- Holds a spindle's two rear bearings and lets them move along the axis as the shaft grows, while springs preload them.
- All positions count from the rear face of the fixed bearing shield; angles anticlockwise from 3 o'clock, seen from the rear.
- Shield: steel, 76 mm bore, 33 mm long.
- Bearings: 68 mm outside, together 30 mm long, ending level with the datum. Their outer rings are pushed rearward.
- Eight 8 mm springs at 44.5 mm radius, from 22.5°, end 2 mm behind the datum and push with 870 N.
- A fixed 4 mm pin at 90°, same radius, prevents turning.
- Encoder head on the shield: 20 mm wide at 315°, from 32.8 mm radius outward, 0 to 10 mm behind.
- Sensor bracket: seat 7 mm behind, two M3 screws 43 mm out, 12 mm apart, at 0°.
- An earth screw's washer begins 51.4 mm from the axis.
- Side load 0.2 kN at 26,000 rpm; greased once, vibration to be damped. Yearly need: 300.

This sleeve has to move freely and still hold the bearings true. Its outside is ground to 75.98 mm, 0.02 mm under the shield's bore. If it runs 10 K hotter than the shield, it grows 76 × 12e-6 × 10 = 0.009 mm, and about half the play remains.

The wall over the bearings is only 4 mm, and 2.75 mm under the O-ring grooves. I turn it from 31CrMoV9 and nitride it, because nitriding needs no quench that would pull so thin a ring out of round. Grinding follows. Two O-rings in 2 mm grooves damp the sleeve and keep the grease between them.

A 3 mm lip at the front pushes the outer rings back. The 98 mm flange gives the springs their seat and stays clear of the earth screw. A 4.8 mm hole lets it slide along the pin. The rear end is cut away 22 mm wide and 8.5 mm deep for the encoder head, leaving 1 mm each side and 1.5 mm ahead of it for the shaft's growth. Two M3 threads carry the bracket.

The part in CadQuery (millimetres):

```python
"""Sliding sleeve; z counts rearward from its front face, 33 mm ahead of the shield's rear face."""

import math
import cadquery as cq

REAR_OD, REAR_WIDTH = 68, 15
SLIDER_D, SLIDER_LIP, SLIDER_RIM, SLIDER_FLANGE, FLOAT, SLIDER_SEALS = 76, 3, 98, 5, 2, (4, 26)
SLIDER_PLAY = 0.02  # ground to suit the shield's bore, so that the sleeve still floats when its bearings are hot
SHIELD_L = SLIDER_LIP + 2 * REAR_WIDTH
SLIDER_L = SHIELD_L + FLOAT + SLIDER_FLANGE
SPRING_R = 44.5
PIN_D = 4
ENCODER_TURN = 315
ENCODER_W = 20
MOUNT_R = 43
MOUNT_Y = 6
MOUNT_D = 3
LIP_D = 60
CHAMFER = 0.5


def polar(r, angle):
    return r * math.cos(math.radians(angle)), r * math.sin(math.radians(angle))


def groove(d, floor, z, width):
    return [(d, z), (floor, z), (floor, z + width), (d, z + width)]


SLIDER_GROOVE = SLIDER_D - 2.5
GATE_R, GATE_W, GATE_DEPTH = 25, ENCODER_W + 2, SLIDER_FLANGE + FLOAT + 1.5  # the encoder head looks through the gate

d, neck = SLIDER_D - SLIDER_PLAY, SLIDER_L - SLIDER_FLANGE
front_seal, rear_seal = (groove(d, SLIDER_GROOVE, z - 1, 2) for z in SLIDER_SEALS)

# corners of the section, each (diameter, z)
outside = [
    (d - 2 * CHAMFER, 0),
    (d, CHAMFER),
    *front_seal,
    *rear_seal,
    *groove(d, SLIDER_D - 1, neck - 2, 2)[:3],
    (SLIDER_RIM, neck),
    (SLIDER_RIM, SLIDER_L - CHAMFER),
    (SLIDER_RIM - 2 * CHAMFER, SLIDER_L),
]
inside = [
    (LIP_D + 2 * CHAMFER, 0),
    (LIP_D, CHAMFER),
    (LIP_D, SLIDER_LIP),
    (REAR_OD, SLIDER_LIP),
    (REAR_OD, SLIDER_L - CHAMFER),
    (REAR_OD + 2 * CHAMFER, SLIDER_L),
]
sleeve = (
    cq.Workplane("XZ")
    .polyline([(diameter / 2, z) for diameter, z in outside + inside[::-1]])
    .close()
    .revolve(360, (0, 0, 0), (0, 1, 0))
)

# a round-ended slot from the gate's radius out through the rim
gate = (
    cq.Workplane("XY", origin=(0, 0, SLIDER_L))
    .pushPoints([polar(GATE_R + 15, ENCODER_TURN)])
    .slot2D(30 + GATE_W, GATE_W, ENCODER_TURN)
    .extrude(-GATE_DEPTH)
)
sleeve = sleeve.cut(gate)

# M3 threads for the sensor bracket and the hole for the fixed pin, through the flange
sleeve = (
    sleeve.faces(">Z")
    .workplane(origin=(0, 0, SLIDER_L))
    .pushPoints([(MOUNT_R, -MOUNT_Y), (MOUNT_R, MOUNT_Y)])
    .hole(MOUNT_D, SLIDER_FLANGE + 1)
    .faces(">Z")
    .workplane(origin=(0, 0, SLIDER_L))
    .pushPoints([(0, SPRING_R)])
    .hole(PIN_D + 0.8, SLIDER_FLANGE + 1)
)

result = sleeve
```
